- Holds an aluminium cover plate 3.7 mm above a circuit board, and gives the screw that clamps the stack its thread.
- Plate: 1.5 mm thick, 5052-H32, about 60 HB, with a 3 mm round hole whose centre is 2.7 mm from the plate's edge.
- The outer face of the plate must stay flush, and the part must be fixed in it for good before assembly.
- Board: it bears on the board's upper face, round a 2.2 mm hole.
- Screw: M2 x 0.4, coming through the board and reaching 3.9 mm past its upper face. It pulls with about 250 N, and the part must not turn while it is driven.
- Vehicle vibration, about 80 °C, indoors in a closed pack.
- 400,000 a year, four to a unit.

Pressing the part into the plate needs a metal clearly harder than 60 HB. C360 brass has about 125 HB, and it turns and taps fast, which counts at 400,000 a year. Everything is cut in one chucking.

- **Length:** 3.7 + 1.5 = 5.2 mm. The screw ends 1.3 mm inside, so the thread can run right through.
- **Head:** 0.4 mm high, with 20 teeth between 3.3 and 3.7 mm in diameter. It sinks flush, and the teeth stop it turning. A wider head would leave less than the present 0.85 mm of plate at the edge.
- **Groove:** 2.7 mm in diameter, 0.7 mm wide. The head pushes about 1.0 mm³ of aluminium into its 0.94 mm³, which locks the part.
- **Shank:** 2.95 mm, an easy fit in the 3 mm hole. Round the thread 0.48 mm of brass remains, and 0.35 mm at the groove, beyond the screw's end. It bears on the board over 2.6 mm², so 250 N gives 96 MPa against a yield of about 300 MPa.

The model, in CadQuery:

```python
"""Standoff. It stands on its head."""

import math

import cadquery as cq

PLATE_T = 1.5
THREAD = 2
KNURL_D, KNURL_ROOT, KNURL_TEETH = 3.7, 3.3, 20
KNURL_H, GROOVE_D, GROOVE_W = 0.4, 2.7, 0.7
POST_D = 2.95
POST_LEAD = 0.05
FET_H = 2.3
PAD_FITTED = 1.4
POST_H = FET_H + PAD_FITTED
POST_L = POST_H + PLATE_T


def make_knurl():
    points = []
    for k in range(2 * KNURL_TEETH):
        r = (KNURL_D, KNURL_ROOT)[k % 2] / 2
        a = math.radians(k * 180 / KNURL_TEETH)
        points.append((r * math.cos(a), r * math.sin(a)))
    return cq.Workplane("XY").polyline(points).close()


standoff = (
    make_knurl().extrude(KNURL_H)
    .faces(">Z").workplane().circle(GROOVE_D / 2).extrude(GROOVE_W)
    .faces(">Z").workplane().circle(POST_D / 2).extrude(POST_L - KNURL_H - GROOVE_W)
    .faces(">Z").edges().chamfer(POST_LEAD)
    .faces(">Z").workplane().hole(THREAD)
)

result = standoff
```
